Each leg of a drone's landing gear stands on a long skid. This fitting joins the two. Origin where their axes cross.
- Skid: 20 mm tube, running straight through.
- Leg: 20 x 1.5 mm tube, square to the skid, ending 12 mm from its axis.
- One M3 bolt crosses each tube, square to both: through the origin, and 27 mm up the leg. The bolts are 30 mm long and need 4 mm for their nuts.
- The ground is 17 mm below the skid's axis.
- Landing on one skid first: 792 N upward, with the leg leaning 20.5° sideways; knocks along the skid.
- Wet grass, grit, frost.
- 400 a year.

Four hundred a year carry the cost of a mould, and glass-filled nylon takes knocks and wet ground without corroding. Three slides form the tube seats. Each seat starts at 20.2 mm and widens by 0.5° a side, so that its slide draws out.

The leg's end stands on a floor about 2 mm thick over the skid. Along the leg 792 x cos 20.5° = 742 N presses there, or 8.5 MPa on the tube's 87 mm² end.

A knock along the skid tries to tip the leg, so 3 mm gussets tie the 48 mm long run to the 44 mm branch. Their roots and the crotch are rounded R1.2, where a sharp corner would start a crack. Bosses 8 mm wide give the bolt heads and nuts flat seats, 25.6 mm apart, which leaves 4.4 mm of bolt for the nut. The barrel is 25 mm across and so clears the ground by 4.5 mm.

The part in build123d (millimetres):

```python
"""Foot tee."""

import math
from typing import NamedTuple
from build123d import *

X, Y, Z = Vector(1, 0, 0), Vector(0, 1, 0), Vector(0, 0, 1)
SIDES = (1, -1)
PITCH = {2.5: 0.45, 3: 0.5, 4: 0.7, 5: 0.8, 6: 1.0, 8: 1.25}  # metric coarse threads
CLEAR = {2.5: 2.9, 3: 3.4, 4: 4.5, 5: 5.5, 6: 6.6}  # clearance holes
LEG_SEAT = 20.2
TEE_D, TEE_FLOOR, TEE_BOLT, TEE_BOSS_D, TEE_GRIP, TEE_FILLET = 25, 12, 27, 8, 25.6, 1.2
FOOT_TEE = (48, 44)
GUSSET_T = 3


class Bore(NamedTuple):
    """A hole from a point along a direction. kind: drill, ream, tap or flat (a counterbore or spot face)."""
    at: Vector
    along: Vector
    d: float
    depth: float
    kind: str = "drill"


def pilot_depth(hole):
    """How deep the tap drill goes: two pitches past the thread."""
    return hole.depth + 2 * PITCH[hole.d]


def drill(holes):
    """Cuts the holes out of the part that is being built."""
    cutters = []
    for hole in holes:
        plane = Plane(hole.at, z_dir=hole.along)
        cutters.append(Solid.make_cylinder(hole.d / 2, hole.depth, plane))
        if hole.kind == "tap":
            cutters[-1] = cutters[-1].fuse(Solid.make_cylinder((hole.d - PITCH[hole.d]) / 2, pilot_depth(hole), plane))
    add(cutters, mode=Mode.SUBTRACT)


def rod(at, along, d, length, mode=Mode.ADD):
    add(Solid.make_cylinder(d / 2, length, Plane(at, z_dir=along)), mode=mode)


def outline(points, radius=0, mode=Mode.ADD):
    """A polygon in the sketch that is being built, with its corners rounded."""
    area = sum(a[0] * b[1] - a[1] * b[0] for a, b in zip(points, [*points[1:], points[0]]))
    face = Face(Wire.make_polygon([Vector(*p) for p in (points if area > 0 else points[::-1])]))
    add(face.fillet_2d(radius, face.vertices()) if radius else face, mode=mode)


FOOT_TEE_HOLES = [Bore(Vector(0, y, TEE_GRIP / 2), -Z, CLEAR[3], TEE_GRIP) for y in (0, TEE_BOLT)]
TEE_DRAFT = math.tan(math.radians(0.5))


def tee_cores(run, branch, beyond):
    """The three tube seats, each widening toward its mouth."""
    seats = [((0, 0, 0), X, run / 2), ((0, 0, 0), -X, run / 2), ((0, TEE_FLOOR, 0), Y, branch - TEE_FLOOR)]
    return [Solid.make_cone(LEG_SEAT / 2, LEG_SEAT / 2 + (length + beyond) * TEE_DRAFT, length + beyond, Plane(at, z_dir=way)) for at, way, length in seats]


def tee_barrels(run, branch):
    rod(X * -run / 2, X, TEE_D, run)
    rod(Vector(), Y, TEE_D - 0.4, branch)


def tee_bosses(holes):
    for hole in holes:
        rod(hole.at, hole.along, TEE_BOSS_D, hole.depth)


run, branch = FOOT_TEE
with BuildPart() as tee:
    tee_barrels(run, branch)
    with BuildSketch():  # gussets
        outline([(s * x, y) for s in SIDES for x, y in [(run / 2 - 1, TEE_D / 2 - 1), (TEE_D / 2 - 1, branch - 2)][::s]])
    extrude(amount=GUSSET_T / 2, both=True, taper=3)
    roots = tee.edges(Select.NEW)
    fillet([edge for edge in tee.edges() if edge in roots or edge.geom_type == GeomType.BSPLINE], TEE_FILLET)
    tee_bosses(FOOT_TEE_HOLES)
    add(tee_cores(run, branch, 1), mode=Mode.SUBTRACT)
    drill(FOOT_TEE_HOLES)

result = tee.part
```
